A 21 kg battery stands in a robot's equipment box and has to stay there over rough ground. This part holds it down from above. Ten a year.

- The battery's top is 345 × 190 and flat. Its poles and a fuse holder stay more than 60 from its middle line.
- Two M6 threaded rods rise from the box's floor, 208 apart, one before and one behind the battery, level with its middle. Nuts go on top.
- The box is 235 deep inside, and the battery stands midway.
- Allow for jolts of three times its weight.
- It must lift off with a spanner when the battery is changed, and have no sharp corners near cables.

A strap across the short way of the battery does the job: a flat bar 228 long, which leaves 3.5 mm to the box at each end.

A jolt lifts with 21 × 9.81 × 3 = 618 N, or 309 N at each rod. The rods stand 9 mm outside the battery's edges, so the bar bends there with only 2.8 N·m. At 30 × 5 that is 22 MPa. If the load spreads evenly over the top instead, the middle sees 309 × (104 − 47.5) = 17,500 N·mm, or 140 MPa, and that settles the thickness.

At 30 mm wide it stays 45 mm clear of the fuse holder's zone. The holes are 6.6 mm, to drop over rods that lean a little. The corners have a radius of 5.

It is laser cut from S235, tumbled to take off the edges, and powder coated.

CAD program (build123d, mm):

```python
"""Battery bar."""

from build123d import *

SIDES = (-1, 1)  # front, rear
CLEAR = {4: 4.5, 6: 6.6, 8: 9, 10: 11}  # clearance holes
BAR_T = 5
ROD_SPAN = 208
w = 30
h = ROD_SPAN + 20
t = BAR_T
holes = [(0, s * ROD_SPAN / 2) for s in SIDES]
d = CLEAR[6]
r = 5

with BuildPart() as flat:
    with BuildSketch():
        RectangleRounded(w, h, r) if r else Rectangle(w, h)
        if holes:
            with Locations(*holes):
                Circle(d / 2, mode=Mode.SUBTRACT)
    extrude(amount=t)

result = flat.part
```
